One cross-piece must hold down two microplates on a shaking platform, and swing aside by a quarter turn to free them. Take the top of its 18 mm post as z 0: a knob with a 15 mm head and a 6 mm shank clamps it there, and the plates' tops lie at z 1.35, or z 5 for covered plates, from 15.3 to 96.7 mm on either side. Each plate should feel 2 to 15 N at both heights. Swung aside, it must lie in the 26 mm gap between the plates and reach no more than 62 mm from the post; a lid closes at z 12. It is wiped with ethanol, and 1,500 are needed a year.

The two plate heights differ by 3.65 mm, so the arms must be soft. I use 301 spring steel, 0.6 mm thick and 15 mm wide, laser cut, bent and polished.

Next to the post each arm rises about 7 mm, then slopes down to a toe at 49 mm. This carries it over the plate's edge so that only the toe touches. The tip turns up 1.5 mm to ride over a cover.

The shape drawn is the clamped one. Each arm is formed 5° lower, which gives 39 mm x tan 5° = 3.4 mm of deflection. At an estimated 1.5 N/mm that is 5 N on a standard plate and 10 to 11 N on a covered one. At the knob's edge, 11 N x 41.5 mm / 0.9 mm³ = 510 MPa, which is why it is spring steel.

The 6.3 mm hole turns freely on the shank. The whole blade is 121.8 mm long, with round ends for the fingers.

The model, in CadQuery:

```python
"""Clamp blade."""

import math

import cadquery as cq

NEST_DEPTH = 2
MICROPLATE_H = 14.35
POST_H = 11
KNOB_SHANK = 6
BLADE_W, BLADE_T, BLADE_R, BLADE_HOLE = 15, 0.6, 2.4, KNOB_SHANK + 0.3
RISER_X, RISER_H, TOE_X, TIP_X, TIP_RISE = 10, 7, 49, 61, 1.5


def bent_section(points, thickness, radius):
    """The section of a strip that is bent along these middle points."""
    half = thickness / 2
    points = [cq.Vector(x, z) for x, z in points]
    directions = [(b - a).normalized() for a, b in zip(points, points[1:])]
    normals = [cq.Vector(-d.y, d.x) for d in directions]

    # each bend: its centre, its signed middle radius, and the normals along it
    bends = []
    for corner, n1, n2 in zip(points[1:-1], normals, normals[1:]):
        r = math.copysign(radius + half, n1.cross(n2).z)
        centre = corner + (n1 + n2) * (r / (1 + n1.dot(n2)))
        bends.append((centre, r, (n1, (n1 + n2).normalized(), n2)))

    def arc(bend, offset):
        centre, r, along = bend
        return [(centre + n * (offset - r)).toTuple()[:2] for n in along]

    def end(i, offset):
        return (points[i] + normals[i] * offset).toTuple()[:2]

    section = cq.Workplane("XZ").moveTo(*end(0, half))
    for bend in bends:
        start, middle, stop = arc(bend, half)
        section = section.lineTo(*start).threePointArc(middle, stop)
    section = section.lineTo(*end(-1, half)).lineTo(*end(-1, -half))
    for bend in reversed(bends):
        start, middle, stop = arc(bend, -half)
        section = section.lineTo(*stop).threePointArc(middle, start)
    return section.lineTo(*end(0, -half)).close()


def blade_line():
    """The middle line of the blade, as it presses on the plates."""
    toe = MICROPLATE_H - NEST_DEPTH - POST_H + BLADE_T / 2 - 0.02
    arm = [(RISER_X, BLADE_T / 2), (RISER_X, RISER_H), (TOE_X, toe), (TIP_X, toe + TIP_RISE)]
    return [(-x, z) for x, z in reversed(arm)] + arm


outline = (
    cq.Workplane("XY")
    .slot2D(2 * TIP_X - 0.2, BLADE_W)
    .circle(BLADE_HOLE / 2)
    .extrude(2 * RISER_H)
)

blade = (
    bent_section(blade_line(), BLADE_T, BLADE_R)
    .extrude(BLADE_W / 2, both=True)
    .intersect(outline)
)

result = blade
```
